Job: hold one end of a robot foot's roll axis above the foot's base plate. Two stand on each foot, and the same part should serve at toe and heel.

Datum is the roll axis. The base's top face lies 16 mm below it. It is 20 mm wide and has a cross slot 5.1 mm wide and 1 mm deep, with two 2.9 mm screw holes 5 mm either side of the middle, reached from underneath. A flanged bearing, 3 × 8 × 4 mm with a 0.9 mm flange, goes in from the ankle's side. On the toe's outer face sits an 18 mm potentiometer, held by M2 screws 6.5 mm either side of the axis.

When the foot lands toe or heel first, the part at that end carries up to 70 N downward and 19 N sideways. The foot rolls by ±10°. Eight a year, indoors.

The loads are small, so the fittings set the sizes. I mill the lug from 6 mm 6061-T6 plate and face it to 5 mm, because plate rolled to 5 mm can come out thicker than the slot is wide. At 5 mm it fits the slot with 0.1 mm of play, and takes the 3.1 mm of bearing behind the flange.

It is 18 mm wide with a round top. That leaves 1.5 mm of metal on both sides of each M2 thread, toward the bearing seat and toward the edge. The seat is bored through at 7.99 mm for a light press.

The foot reaches 17 mm below the axis and stands on the slot's floor. The landing therefore goes straight into the base, and the slot keeps the lug square. Two M2.5 threads, 5 mm deep in the lower edge, take the screws from below.

Every lug has the potentiometer's threads, though the heel doesn't use them: one part is simpler than two for eight pieces.

CAD program (CadQuery, mm):

```python
"""Foot lug."""

import cadquery as cq

ANKLE_Z = 26
PITCH = {2: 0.4, 2.5: 0.45, 3: 0.5}
LEAD = 0.3  # lead-in of seats and shaft ends
TAP_DEPTH = {2: 5, 2.5: 5, 3: 7}
BEARINGS = {  # bore, outside, width, flange's diameter and thickness
    "Pivot": (3, 8, 4, 9.5, 0.9),  # F693, static rating 180 N
    "Knee": (3, 10, 4, 11.5, 1),  # F623, 220 N
    "Hip": (5, 13, 4, 15, 1),  # F695, 430 N
    "Input": (4, 9, 4, 10.3, 1),  # F684
    "Output": (10, 19, 5, 21, 1),  # F6800, 840 N
    "Cup": (15, 21, 4, 0, 0),  # 6702, 580 N
    "Stub": (8, 14, 4, 0, 0),  # MR148, 385 N
    "Trunnion": (15, 21, 4, 0, 0)}  # 6702
BORE, OUTSIDE, *_ = (dict(zip(BEARINGS, column)) for column in zip(*BEARINGS.values()))
SEAT_PRESS = 0.01  # the outer rings are pressed in
SEAT = {kind: d - SEAT_PRESS for kind, d in OUTSIDE.items()}
PIN_D = BORE["Pivot"]
STUB_D = BORE["Stub"]
FOOT_Z = 2  # the base's underside
FOOT_T = 8
FOOT_SCREW_X = (-5, 5)
LUG_W = 18
LUG_T = 5
LUG_SLOT = 1
LUG_H = ANKLE_Z - FOOT_Z - FOOT_T + LUG_SLOT
POTS = {"Ankle": (18, PIN_D, 6.5), "Joint": (28, STUB_D, 11.5)}  # case, bore, screws from the middle
POT_HOLES = {kind: [(-reach, 0), (reach, 0)] for kind, (_, _, reach) in POTS.items()}


def holes(body, d, points):
    return body.faces(">Z").workplane(origin=(0, 0, 0)).pushPoints(points).hole(d)


def seats(body, d, points):
    """Reamed or bored through, with a lead-in at both mouths."""
    rims = holes(body, d, points).edges(cq.selectors.RadiusNthSelector(0))
    return rims.chamfer(LEAD)


def tapped(body, thread, face, points, depth=None):
    """Tapped to its depth and drilled two pitches further, in the face that the workplane lies on."""
    depth = depth or TAP_DEPTH[thread]
    return (
        body.copyWorkplane(face)
        .pushPoints(points)
        .hole(thread, depth)
        .copyWorkplane(face)
        .pushPoints(points)
        .hole(thread - PITCH[thread], depth + 2 * PITCH[thread])
    )


lug = (
    cq.Workplane("XY")
    .moveTo(-LUG_W / 2, 0)
    .threePointArc((0, LUG_W / 2), (LUG_W / 2, 0))
    .lineTo(LUG_W / 2, -LUG_H)
    .lineTo(-LUG_W / 2, -LUG_H)
    .close()
    .extrude(LUG_T / 2, both=True)
)
lug = seats(lug, SEAT["Pivot"], [(0, 0)])
lug = holes(lug, 2, POT_HOLES["Ankle"])
lug = tapped(lug, 2.5, cq.Workplane("XZ", origin=(0, -LUG_H, 0)), [(x, 0) for x in FOOT_SCREW_X])

result = lug
```
